This horizontal piece ties together the turning turret of a small indoor robot arm (300 a year) and passes on 0.22 N m. From the turning axis, x right and y rearward in mm, it meets 3 mm plates: a left wall, inner face x = −26.4, with a 4.15 mm slot at y = −18 and screw holes at y = −23 and −13; a right wall, inner face x = 18.1, with a 6.15 mm slot at y = 16; from below, 6 mm tabs of a post at (−16, −2.5), long in y, and of a back plate at (−0.5, 14.5), long in x; and a servo wall at x = 0 to 3, which slides in from the front as far as y = −6.5. Across the front stand a strut, rear face y = −27.5, and behind it a front plate, from x = −16 rightward and y = −27.5 to −24.5. Two M3 screws at (−8.5, 10) and (9.5, 10) pull a deck up from below with 170 N each. The shoulder drive needs x = −15 to 14.5 free ahead of y = −12, and an arm plate swings at x = 14.8 to 17.8 back to y = 11.3.

Everything this floor meets is a 3 mm plate or an M3 screw, so I make it a plate as well: 3 mm acrylic, cut by laser, with all the joints cut into it.

The post and back plate come up through closed slots of 6.15 by 3.3 mm. The play of 0.3 mm is across the sheet, whose thickness varies. The two deck screws pass 3.2 mm holes close by and clamp the stack.

The servo wall arrives from the front with the arm already on it, so its slot is open at the front edge and ends at y = −6.5. The front is cut back to y = −11.5 for the shoulder drive, which leaves a wing on the left. The wing carries a 4 mm tab and two T-slots with trapped nuts for the left wall's screws. It ends against the strut, and a notch in its front corner clears the front plate by 0.3 mm.

On the right the edge steps in to x = 14.5, 0.3 mm from the swinging plate. Behind y = 12 it reaches the right wall, with a 6 mm tab.

The model, in OpenSCAD:

```openscad
// Turret floor. Here x = 0 lies 7.5 mm to the right of the turning axis: add 7.5 to get x from that axis. y is the same.

$fn = 96;
eps = 0.01;

T = 3;  // every plate
CLEAR_D = 3.2;  // an M3 screw passes or turns
FIT = 0.3;  // of a sheet, nut or servo in its opening: the sheet's thickness strays by 0.24
CUT_FIT = 0.15;  // between two cut edges
PLAY = 0.3;  // between two plates of a pivot
LEAD_IN = 0.5;  // on the corners of each tab
TAB = 6;
SMALL_TAB = 4;
NUT_AF = 5.5;  // ISO 4032, M3
NUT_H = 2.4;
NUT_SEAT = 3;  // from a plate's edge to its trapped nut
T_SLOT = 8;  // and to the slot's end
SLEEVE_L = 6;
LAYER = T + PLAY;  // from one plate of a pivot to the next
BLACK_UP = 5.5;
BLUE_UP = 10;
EAR_T = 2.5;
BOSS_H = 4;
SPLINE_H = 3.5;
HORN_CAP = 1.2;
HORN_T = 1.5;
HORN_REACH = 14;
BLACK_HORN = BLACK_UP + BOSS_H + SPLINE_H + HORN_CAP;  // the horn's outer face
BLUE_HORN = BLUE_UP + BOSS_H + SPLINE_H + HORN_CAP;
AXIS_X = -7.5;  // the base axis
SIDE_X = 7.6;  // inner faces of the wrist side pieces
SHORT_BAR_X = SIDE_X + LAYER;
TRIANGLE_X = SIDE_X;
FAR_BAR_X = TRIANGLE_X - LAYER;
OUTRIGGER_X = FAR_BAR_X + T;
FAR_WALL_X = OUTRIGGER_X + LAYER;
DOUBLER_X = -SHORT_BAR_X - T;
LONG_BAR_X = DOUBLER_X - T;
NEAR_BAR_X = LONG_BAR_X - LAYER;
SHOULDER_HORN_X = NEAR_BAR_X - HORN_T;
SERVO_WALL_X = SHOULDER_HORN_X + BLACK_HORN;
PUSH_LINK_X = LONG_BAR_X - SLEEVE_L - 0.5 - T;  // it passes the heads and tips of the screws in the near bar
CRANK_X = PUSH_LINK_X - LAYER;
BRACKET_X = CRANK_X - BLUE_HORN + EAR_T;
NEAR_WALL_X = BRACKET_X + T + SLEEVE_L;
DECK_SCREWS = [for (x = [-16, 2]) [x, 10]];  // they draw the deck up by the tab behind each, and with it post and back plate against the floor; the back plate holds their nuts
POST_OUT = HORN_REACH + 0.5;  // from the base axis
NEAR_POST_X = AXIS_X - POST_OUT - T;
POST_Y = -2.5;
POST_W = 12;
BACK_Y = 13;
BACK_NEAR = -21;
BACK_TAB_X = -8;
FLOOR_BACK = 19;
FLOOR_TAB_Y = 16;
FLOOR_WING = -8.5;
FLOOR_BAY = [-22.5, -11.5];  // open for the shoulder's hub and servo
FRONT_Y = -24.5;  // the front plate's rear face
STRUT_Y = FRONT_Y - T;
FRONT_FOOT_X = -23.5;
NEAR_SCREWS = [-23, -13];
NEAR_TAB = -18;
SERVO_WALL_SPINE = -6.5;

function xy(c) = [c[0], c[1]];
function unit(v) = v / norm(v);

// Points of an arc of radius r that rounds the corner p between a and b.
function arc(a, p, b, r) =
    let (
        u = unit(a - p),
        v = unit(b - p),
        half = acos(u * v) / 2,
        middle = unit(u + v),
        centre = p + middle * r / sin(half),
        facing = atan2(-middle[1], -middle[0]),
        turn = sign(cross(p - a, b - p)) * (90 - half),
        steps = ceil($fn * abs(turn) / 180)
    )
    [for (i = [0:steps])
        let (angle = facing + turn * (2 * i / steps - 1))
        centre + r * [cos(angle), sin(angle)]];

// A polygon through corners [x, y], or [x, y, radius] where they are rounded.
module outline(corners) {
    n = len(corners);
    polygon([for (i = [0:n - 1])
        let (c = corners[i])
        each len(c) == 3
            ? arc(xy(corners[(i + n - 1) % n]), xy(c), xy(corners[(i + 1) % n]), c[2])
            : [c]]);
}

module block(x0, y0, x1, y1) {
    translate([x0, y0]) square([x1 - x0, y1 - y0]);
}

module holes(d, places) {
    for (p = places) translate(p) circle(d = d);
}

// A tab that stands out from an edge in the direction `way`, with a lead-in.
module tab(way, place, width = TAB, length = T) {
    w = width / 2;
    translate(place) rotate(way)
        polygon([[-1, -w], [length - LEAD_IN, -w], [length, LEAD_IN - w],
                 [length, w - LEAD_IN], [length - LEAD_IN, w], [-1, w]]);
}

module mortise(along, place, width = TAB) {
    translate(place) rotate(along) square([width + CUT_FIT, T + FIT], center = true);
}

// Slots that run in from an edge in the direction `way`, each with a pocket for an M3 nut.
module t_slots(way, places) {
    for (p = places) translate(p) rotate(way) {
        block(-1, -CLEAR_D / 2, T_SLOT, CLEAR_D / 2);
        block(NUT_SEAT, -(NUT_AF + FIT) / 2, NUT_SEAT + NUT_H + FIT, (NUT_AF + FIT) / 2);
    }
}

near = NEAR_WALL_X + T;
slot = OUTRIGGER_X - PLAY;

linear_extrude(T) difference() {
    union() {
        outline([
            [near, STRUT_Y],
            [FRONT_FOOT_X - FIT, STRUT_Y],
            [FRONT_FOOT_X - FIT, FRONT_Y + FIT],
            [FLOOR_BAY[0], FRONT_Y + FIT],
            FLOOR_BAY,
            [slot, FLOOR_BAY[1], 1],
            [slot, BACK_Y - 1],
            [FAR_WALL_X, BACK_Y - 1],
            [FAR_WALL_X, FLOOR_BACK + 1],
            [BACK_NEAR, FLOOR_BACK + 1, 4],
            [NEAR_POST_X - T, POST_W / 2, 4],
            [NEAR_POST_X - T, FLOOR_WING + 1, 2],
            [near, FLOOR_WING + 0.5]
        ]);
        tab(180, [near, NEAR_TAB], width = SMALL_TAB);
        tab(0, [FAR_WALL_X, FLOOR_TAB_Y]);
    }
    block(SERVO_WALL_X - FIT / 2, FLOOR_BAY[1] - 1, SERVO_WALL_X + T + FIT / 2, SERVO_WALL_SPINE);
    t_slots(0, [for (y = NEAR_SCREWS) [near, y]]);
    mortise(90, [NEAR_POST_X + T / 2, POST_Y]);
    mortise(0, [BACK_TAB_X, BACK_Y + T / 2]);
    holes(CLEAR_D, DECK_SCREWS);
}
```
